This gear takes the steering drive of a pool cleaner up through a housing deck. Datum: lower end of the deck's bearing, on the gear's axis, z up; mm.

The bearing is 11.2 long, its bore 8.3 at the bottom and 8.06 at the top. Below, a pinion of 10 teeth, module 0.8, 20°, profile shift +0.4, stands 18.4 away with teeth from z −7.5 to −0.7; its turbine blades reach up to z −12.5. The reduction is 3.6:1. Above, a second pinion, 7 high, sits from z 11.5. It has a double-D bore, 7.58 across and 5.68 over the flats, and a 1.8 cap with a 3.1 hole; it must turn with the gear and stay on.

Input is 6 N mm at 400 rpm, 11 stalled, both ways. Flooded, chlorinated, no grease. 40,000 a year.

Gear and shaft are one acetal moulding, so the torque crosses no joint below the deck, and acetal runs wet in a plastic bearing.

The ratio asks for 36 teeth. They are 5 mm wide and lie within the pinion's length, clear of the blades. A recess from below leaves a 2 mm web, so the wheel cools flat. The load is small: 11 × 3.6 = 40 N mm when stalled, under 3 N at the 14.4 mm pitch radius.

The 8 mm spindle tapers 0.6° a side like its bearing, which keeps 0.3 mm of play from end to end. A 10.4 mm shoulder sits 0.2 mm below the bearing, so the gear can't ride up.

At the top, two flats 5.6 mm apart carry the upper pinion. A 2.3 mm pilot hole takes a 2.9 mm thread-forming screw through the cap. A second bore from below keeps the shaft's wall even.

The part in CadQuery (millimetres):

```python
"""Spindle gear; z = 0 is the wheel's underside, 6.5 below the brief's datum."""

from math import acos, cos, degrees, pi, radians, sin, tan
import cadquery as cq

WALL = 2.5
SLIGHT = 0.6  # draft of ribs, bosses, bores and journals
SIDES = (-1, 1)
DECK_Z = 142
SHIFT = 0.4
SPINDLE_MODULE, SPINDLE_TEETH, SPINDLE_Z, SPINDLE_D, SPINDLE_FLATS = 0.8, 36, 131, 8, 5.6
IDLER_Z = 150
GEAR_FACE = 5
PINION_Z, PINION_HIGH = IDLER_Z - 1, 7


def lean(high, draft=SLIGHT):
    return high * tan(radians(draft))


def polar(radius, angle):
    return radius * cos(radians(angle)), radius * sin(radians(angle))


def post(d, z0, z1):
    """Round boss, d across at z0, that narrows toward z1."""
    high = abs(z1 - z0)
    return cq.Workplane(
        obj=cq.Solid.makeCone(d / 2, d / 2 - lean(high), high, cq.Vector(0, 0, z0), cq.Vector(0, 0, z1 - z0))
    )


def pilot(d, mouth_z, end_z):
    """Drafted hole for a thread-forming screw or an insert, d across at half its depth."""
    return post(d + lean(abs(end_z - mouth_z)), mouth_z, end_z)


def teeth(module, count):
    """Involute teeth of 20 degrees, the first on +x; wheels are shifted in. A pair has 0.15 modules of backlash."""
    shift, pressure = -SHIFT, radians(20)
    pitch_r = module * count / 2
    base, root, tip = pitch_r * cos(pressure), pitch_r + module * (shift - 1.25), pitch_r + module * (shift + 0.9)

    def involute(a):
        return tan(a) - a

    def half(r):
        return degrees(
            (pi / 2 - 0.075 + 2 * shift * tan(pressure)) / count
            + involute(pressure)
            - involute(acos(min(base / r, 1)))
        )

    start = max(base, root)
    flank = [start, start + 0.4 * (tip - start), tip]
    profile = cq.Workplane("XY").moveTo(*polar(root, -half(root)))
    for k in range(count):
        at = k * 360 / count
        up, down = ([polar(r, at + s * half(r)) for r in flank] for s in SIDES)
        feet = [polar(root, at + s * half(root)) for s in SIDES]
        if k:
            profile = profile.lineTo(*feet[0])
        profile = (
            profile.lineTo(*up[0])
            .threePointArc(up[1], up[2])
            .lineTo(*down[2])
            .threePointArc(down[1], down[0])
            .lineTo(*feet[1])
        )
    return profile.close()


shoulder, neck, top = DECK_Z - WALL - 2.2 - SPINDLE_Z, PINION_Z - SPINDLE_Z, PINION_Z + PINION_HIGH - SPINDLE_Z

wheel = teeth(SPINDLE_MODULE, SPINDLE_TEETH).extrude(GEAR_FACE)
recess = cq.Workplane("XY").circle(11.2).circle(4).extrude(GEAR_FACE - 2)
collar = (
    cq.Workplane("XY")
    .workplane(offset=GEAR_FACE)
    .circle((SPINDLE_D + 2.4) / 2)
    .extrude(shoulder - GEAR_FACE)
)
journal = post(SPINDLE_D, shoulder, neck)
flats = (
    cq.Workplane("XY")
    .workplane(offset=neck)
    .rect(SPINDLE_D + 0.5, SPINDLE_FLATS)
    .extrude(top - neck, taper=SLIGHT)
)
double_d = post(SPINDLE_D - 0.5, neck, top).intersect(flats)

result = (
    wheel.cut(recess)
    .union(collar)
    .union(journal)
    .union(double_d)
    .cut(post(4, 0, top - 11))
    .cut(pilot(2.3, top, top - 9.5))
)
```
